We need 150 main bodies a year for a 109 kg outdoor rover, within X -386 to 337 (mm; origin on the ground at mid-wheelbase, X forward, Z up, sides alike), clear of a front axle that sweeps to Z 207 ahead of X 206. The top at Z 288 takes M5 at Y 105 for rails (X ±80, ±235) and deck (X -345, 318); the floor at Z 128 takes the bulkhead (M5, X 171, Y 32/85), battery guides (4.2 mm screws, X -349/-209, Y 110) and door hinges (M4, X -374, Y 45/75). Flanks at Y 120 take, as X and Z: wheel brackets with spreader plates, 60 N m each (M6, -275±11, 176/202); dampers (M5, -275±12, 268; 275±12, 252); bulkhead (M5, 171, 150/215/265); tray (M4, -95/85, 149); tail (M4, -364, 170/262); sills (M4, -88/30/148, 187); resistors (M4, -116/36, 250); cables (20 mm, -150/72/147, 240/236/250); and bumper ears (M6, Y 134, Z 236/264).

Nearly every neighbour bolts to a flat face, so I fold floor, walls, top flanges and front ears from one laser-cut blank and need no welding. At 150 a year this also avoids a press tool. The sheet is 2 mm S355, powder coated: the walls take the wheel brackets' 60 N m, and steel is three times as stiff as aluminium of equal thickness.

The flanges turn 28 mm inward, which puts metal under the screw line at Y 105 and leaves an opening 184 mm wide for work inside. Ahead of X 192 the floor stops and the walls step up to Z 208, 1 mm above the axle's sweep. The ears turn outward at the front for the bumper.

Where no nut can be reached later, holes are sized for clinch nuts, 6.4 mm for M5. The other screws get clearance holes. Four 6 mm drains in the floor let rain out.

The part in FreeCAD (millimetres):

```python
"""Tub."""

import math
import FreeCAD as App
import Part
from FreeCAD import Vector

X, Y, Z = Vector(1, 0, 0), Vector(0, 1, 0), Vector(0, 0, 1)
SIDES = (1, -1)
CLEAR = {3: 3.4, 4: 4.5, 5: 5.5, 6: 6.6, 8: 8.4}
CLINCH_HOLE = {3: 4.2, 4: 5.4, 5: 6.4, 6: 8.7}
SHEET = 2
PLATE = 3
FOAM_GAP = 3
WHEELBASE = 550
AXLE_X = WHEELBASE / 2
TAIL, NOSE, TUB, FLOOR, DECK = -386, 337, 120, 128, 290
TUB_TOP, TUB_FLANGE, BULKHEAD, CHIN = DECK - SHEET, 28, 188, 208
SILL_Z = 198
STOP_X = 109
DOOR_X = TAIL - FOAM_GAP - SHEET
HINGE_X = DOOR_X - 5
HINGE_Y = 60
HINGE_REACH = 22
TRAY_Z = 138
GUIDE_X = -279
GUIDE_Y = 98
GUIDE_SCREWS = (-70, 70)
RAIL_Y = 115
RAIL_SCREWS = (-235, -80, 80, 235)
CELL = 20
BRACKET_Y, INNER_PIN_Y, LINK_L, PINS_Z = TUB + SHEET, 139, 56, (164, 214)
OUTER_PIN_Y = INNER_PIN_Y + LINK_L
BRACKET_HOLES = [(x, z) for x in (-11, 11) for z in (12, 38)]
CLEVIS_EYE = 20
CLEVIS_HOLES = (-12, 12)
REAR_EYES = (OUTER_PIN_Y, PINS_Z[0]), (BRACKET_Y + CLEVIS_EYE, 268)
FRONT_EYES = (80, 141), (TUB - SHEET - CLEVIS_EYE, 252)
RESISTOR = (-40, TUB, 250), (140, 40, 20), (152, 0)


def seat(at, out):
    """A place on a face, and the direction that points out of that face."""
    return Vector(*at), out


RAIL_SEATS = [seat((x, s * (RAIL_Y - CELL / 2), DECK), Z) for s in SIDES for x in RAIL_SCREWS]
DECK_SEATS = [seat((x, s * (RAIL_Y - CELL / 2), DECK), Z) for s in SIDES for x in (-345, 318)]
SILL_SEATS = [seat((x, s * (TUB + SHEET), SILL_Z - 11), Y * s) for s in SIDES for x in (-88, 30, 148)]
TRAY_SEATS = [seat((x, s * TUB, TRAY_Z + 11), Y * s) for s in SIDES for x in (-95, 85)]
BULKHEAD_SEATS = [seat((BULKHEAD - 17, s * TUB, z), Y * s) for s in SIDES for z in (150, 215, 265)]
BULKHEAD_FOOT_SEATS = [seat((BULKHEAD - 17, s * y, FLOOR), Z * -1) for s in SIDES for y in (32, 85)]
DRAINS = [seat((x, s * 75, FLOOR), Z) for s in SIDES for x in (-190, 150)]
RESISTOR_SEATS = [seat((RESISTOR[0][0] + i * RESISTOR[2][0] / 2, s * (TUB + PLATE), RESISTOR[0][2]), Y * s)
                  for s in SIDES for i in SIDES]
TAIL_SEATS = [seat((TAIL + 22, s * TUB, 170), Y * s) for s in SIDES]
DOUBLER_SEATS = [seat((TAIL + 22, s * BRACKET_Y, 262), Y * s) for s in SIDES]
BRACKET_SEATS = [seat((x - AXLE_X, s * TUB, PINS_Z[0] + z), Y * s) for s in SIDES for x, z in BRACKET_HOLES]
REAR_CLEVIS_SEATS = [seat((x - AXLE_X, s * (TUB - SHEET), REAR_EYES[1][1]), Y * -s) for s in SIDES for x in CLEVIS_HOLES]
FRONT_CLEVIS_SEATS = [seat((x + AXLE_X, s * TUB, FRONT_EYES[1][1]), Y * s) for s in SIDES for x in CLEVIS_HOLES]
BUMPER_SEATS = [seat((NOSE + PLATE + SHEET, s * 134, z), X) for s in SIDES for z in (236, 264)]
GUIDE_SEATS = [seat((GUIDE_X + x, s * (GUIDE_Y + 12), FLOOR), Z * -1) for s in SIDES for x in GUIDE_SCREWS]
HINGE_FOOT_SEATS = [seat((HINGE_X + HINGE_REACH, s * HINGE_Y + y, FLOOR - PLATE), Z * -1) for s in SIDES for y in (-15, 15)]
MOTOR_GROMMETS = [seat((-150, s * TUB, 240), Y * s) for s in SIDES]
STOP_GROMMETS = [seat((STOP_X + 38, s * TUB, 250), Y * s) for s in SIDES]
RESISTOR_GROMMETS = [seat((72, s * TUB, 236), Y * s) for s in SIDES]


def pierce(shape, seats, d, reach=8):
    """Holes through whatever lies within reach of each seat."""
    return shape.cut([Part.makeCylinder(d / 2, 2 * reach, at - out * reach, out) for at, out in seats])


def rounded_bar(x0, x1, half, z0, z1, r):
    """A bar along X, with its long edges rounded."""
    bar = Part.makeBox(x1 - x0, 2 * half, z1 - z0, Vector(x0, -half, z0))
    return bar.makeFillet(r, [e for e in bar.Edges if e.BoundBox.XLength > (x1 - x0) / 2])


step, front = BULKHEAD + 4, NOSE - SHEET
inner_r, outer_r = SHEET, 2 * SHEET
wall_end = front - inner_r

# floor, walls and flanges
tub = rounded_bar(TAIL, wall_end, TUB, FLOOR, TUB_TOP, outer_r)
tub = tub.cut(rounded_bar(TAIL - 5, wall_end + 5, TUB - SHEET, FLOOR + SHEET, TUB_TOP - SHEET, inner_r))
opening = TUB - TUB_FLANGE
tub = tub.cut(Part.makeBox(wall_end - TAIL + 10, 2 * opening, 20, Vector(TAIL - 5, -opening, TUB_TOP - 10)))

# the chin, and the front ends of the flanges
chin = [(step, FLOOR - 5), (step, CHIN - 14), (step + 14, CHIN), (front + 5, CHIN), (front + 5, FLOOR - 5)]
chin = [Vector(x, -TUB - 5, z) for x, z in chin]
tub = tub.cut(Part.Face(Part.makePolygon(chin + chin[:1])).extrude(Vector(0, 2 * TUB + 10, 0)))
tub = tub.cut(Part.makeBox(20, 2 * TUB + 10, 20, Vector(front - 6, -TUB - 5, TUB_TOP - outer_r)))

# ears, bent outward from the walls
bend_y = TUB + inner_r
c = math.sqrt(0.5)
p = [Vector(x, y, 224) for x, y in [(wall_end, TUB - SHEET), (NOSE, bend_y), (NOSE, TUB + 25),
                                    (front, TUB + 25), (front, bend_y), (wall_end, TUB)]]
outer_mid = Vector(wall_end + outer_r * c, bend_y - outer_r * c, 224)
inner_mid = Vector(wall_end + inner_r * c, bend_y - inner_r * c, 224)
outline = Part.Wire([
    Part.Arc(p[0], outer_mid, p[1]).toShape(),
    Part.LineSegment(p[1], p[2]).toShape(),
    Part.LineSegment(p[2], p[3]).toShape(),
    Part.LineSegment(p[3], p[4]).toShape(),
    Part.Arc(p[4], inner_mid, p[5]).toShape(),
    Part.LineSegment(p[5], p[0]).toShape(),
])
ear = Part.Face(outline).extrude(Vector(0, 0, 276 - 224))
tub = tub.multiFuse([ear, ear.mirror(Vector(0, 0, 0), Y)]).removeSplitter()

tub = pierce(tub, RAIL_SEATS + DECK_SEATS, CLINCH_HOLE[5])
tub = pierce(tub, SILL_SEATS + HINGE_FOOT_SEATS + RESISTOR_SEATS, CLINCH_HOLE[4])
tub = pierce(tub, BUMPER_SEATS, CLINCH_HOLE[6])
tub = pierce(tub, BRACKET_SEATS, CLEAR[6])
tub = pierce(tub, TRAY_SEATS + TAIL_SEATS + DOUBLER_SEATS + GUIDE_SEATS, CLEAR[4])
tub = pierce(tub, REAR_CLEVIS_SEATS + FRONT_CLEVIS_SEATS + BULKHEAD_SEATS + BULKHEAD_FOOT_SEATS, CLEAR[5])
tub = pierce(tub, DRAINS, 6)
tub = pierce(tub, MOTOR_GROMMETS + STOP_GROMMETS + RESISTOR_GROMMETS, 20)

result = tub
Part.show(result)
```
